A sideways rod keeps the rear axle of a small vehicle in line. Each end of the rod needs a housing for its rubber bush. All sizes are from the bush's axis and middle.

- Bush: 24 mm outside with 0.1 mm of oversize, 26 mm long; its inner sleeve is 31.6 mm long and clamped by an M10 bolt.
- Fork round it: 32.1 mm between the legs, and its back 27 mm from the axis.
- Rod: steel tube 19.05 x 2 mm, sawn square, meeting the axis at a right angle.
- Force along the rod: 1.7 kN either way, with 5 degrees of tilt.
- Exposed to spray and salt.
- Quantity: 400 a year.

The load is small: 1.7 kN on the ring's two walls, together 324 mm², gives 5 MPa. Bush, fork and tube set the sizes instead.

I turn the eye from 38.1 mm bar in S235, which welds to the tube. It would rust in spray and salt, so rod and eyes are painted after welding, with the bores masked for the bushes. The bore is 24 mm, so the bush's oversize makes the press fit, and it is opened to 25 mm at both ends to lead the bush in. A length of 23 mm leaves 4.5 mm to each leg of the fork; 5 degrees of tilt uses under 2 mm of that. The 19 mm radius clears the fork's back.

A spot face of 19.5 mm, 3 mm deep, takes the rod's end. It lets the tube be sawn square instead of coped, and centres it for welding. About 4 mm of wall remain under it.

The model, in FreeCAD:

```python
"""Rod eye."""

import FreeCAD as App
import Part
from FreeCAD import Vector

SLEEVE_D = 38.1
SPOT = 3
SPOT_D = 19.5
BUSH_D = 24

r = SLEEVE_D / 2
eye = Part.makeCylinder(r, 23, Vector(0, 0, -11.5))
eye = eye.cut(Part.makeCylinder(BUSH_D / 2, 25, Vector(0, 0, -12.5)))
eye = eye.makeChamfer(0.5, [e for e in eye.Edges if isinstance(e.Curve, Part.Circle)])
eye = eye.cut(Part.makeCylinder(SPOT_D / 2, SPOT + 1, Vector(r - SPOT, 0, 0), Vector(1, 0, 0)))

result = eye
Part.show(result)
```
